Fourteen spring probes, 24 V and up to 2 N each, need an insulating carrier in a tool changer, 100 a year. Heights count from the underside of an aluminium roof 14 mm thick, with a 19.3 × 38.3 mm window over a 42 × 48 mm cavity with 10.5 mm corners; two M4 screws, 15.5 mm each side of the centre, clamp 6 mm steel spacers, 5 mm long, and a circuit board to the roof, and a foam gasket there fills 1 mm. The probes' sleeves, 3 mm across with a 3.08 mm press ring 2 to 4 mm below a 3.8 mm collar, stand in rows of 5, 4 and 5 at 6.4 mm pitch, rows 3.7 mm apart, collars seated at +16 mm; probe heads reach +22 mm and need guarding, and the board's solder joints rise 1.6 mm, from 16 mm behind the centre.

Acetal insulates, mills cleanly and grips the sleeves' press rings. At 100 a year a mould would not pay, so the block is cut from plate, first from above and then from below.

The body is 19 × 38 mm and passes the window with 0.15 mm to spare each side. A flange of 41 × 47 mm, 4 mm thick, stays below the roof and carries the gasket. Its two 6.4 mm holes clear the steel spacers, so the screws clamp steel and the plastic can't creep under them.

A well of 15 × 34 mm, 6.5 mm deep, sets the collars' height, and its rim stands 0.5 mm above the free probe heads. Below it, 13 mm of solid plastic holds the sleeves in 3 mm holes, with 1.9 mm between neighbours. A second well, 8 mm deep from below, shields the soldered tails. At the back, a 2 mm step in the flange clears the board's solder joints.

CAD program (build123d, mm):

```python
"""Contact block. The solid's z = 0 is the flange's underside, 5 mm below the roof's underside.
Sizes named ..._Z count from a level 35 mm below the roof's underside."""

from build123d import *

LEAD_IN = 0.5
BLOCK_WIDTH = 19
BLOCK_LENGTH = 38
BLOCK_R = 3
BLOCK_TOP_Z = 57.5
WELL_WIDTH, WELL_LENGTH, WELL_R, WELL_FLOOR_Z = 15, 34, 2.2, 51
SHROUD_Z, FLANGE_THICK, FLANGE_PLAY = 38, 4, 0.5
BLOCK_SCREW_SIDE = 15.5
CAVITY_WIDTH, CAVITY_LENGTH, CAVITY_R, CAVITY_Z = 42, 48, 10.5, 35
FOAM_FITTED = 1
SPACER_HOLE = 6.4
SPACER_LENGTH = FLANGE_THICK + FOAM_FITTED
BLOCK_Z = CAVITY_Z - SPACER_LENGTH
CONTACT_PITCH = 6.4
ROW_PITCH = 3.7
CONTACTS = [(side * ROW_PITCH, (4 - k) * CONTACT_PITCH / 2) for k in range(9) for side in ((0,) if k % 2 else (-1, 1))]
SLEEVE_HOLE = 3
STEP_BACK, STEP_DEPTH = 15, 2  # the block's flange clears the board's solder joints


def block_sketch(grow=0):
    with BuildSketch() as block:
        RectangleRounded(BLOCK_WIDTH + 2 * grow, BLOCK_LENGTH + 2 * grow, BLOCK_R + grow)
    return block.sketch


def well_sketch():
    with BuildSketch() as well:
        RectangleRounded(WELL_WIDTH, WELL_LENGTH, WELL_R)
    return well.sketch


def cavity_sketch(grow=0):
    with BuildSketch() as cavity:
        RectangleRounded(CAVITY_WIDTH + 2 * grow, CAVITY_LENGTH + 2 * grow, CAVITY_R + grow)
    return cavity.sketch


flange, body, top = cavity_sketch(-FLANGE_PLAY), block_sketch(), BLOCK_TOP_Z - BLOCK_Z
with BuildPart() as block:
    extrude(flange, FLANGE_THICK)
    extrude(body, top)
    chamfer(block.edges().group_by(Axis.Z)[-1], LEAD_IN)
    # A well guards the contact heads, a shroud the sleeves' tails
    for start, end in ((WELL_FLOOR_Z, BLOCK_TOP_Z), (BLOCK_Z, SHROUD_Z)):
        extrude(Pos(Z=start - BLOCK_Z) * well_sketch(), end - start, mode=Mode.SUBTRACT)
    with Locations((0, STEP_BACK)):
        Box(CAVITY_WIDTH, CAVITY_LENGTH, STEP_DEPTH, align=(Align.CENTER, Align.MIN, Align.MIN), mode=Mode.SUBTRACT)
    with Locations(*CONTACTS):
        Hole(SLEEVE_HOLE / 2)
    with GridLocations(2 * BLOCK_SCREW_SIDE, 0, 2, 1):
        Hole(SPACER_HOLE / 2)

result = block.part
```
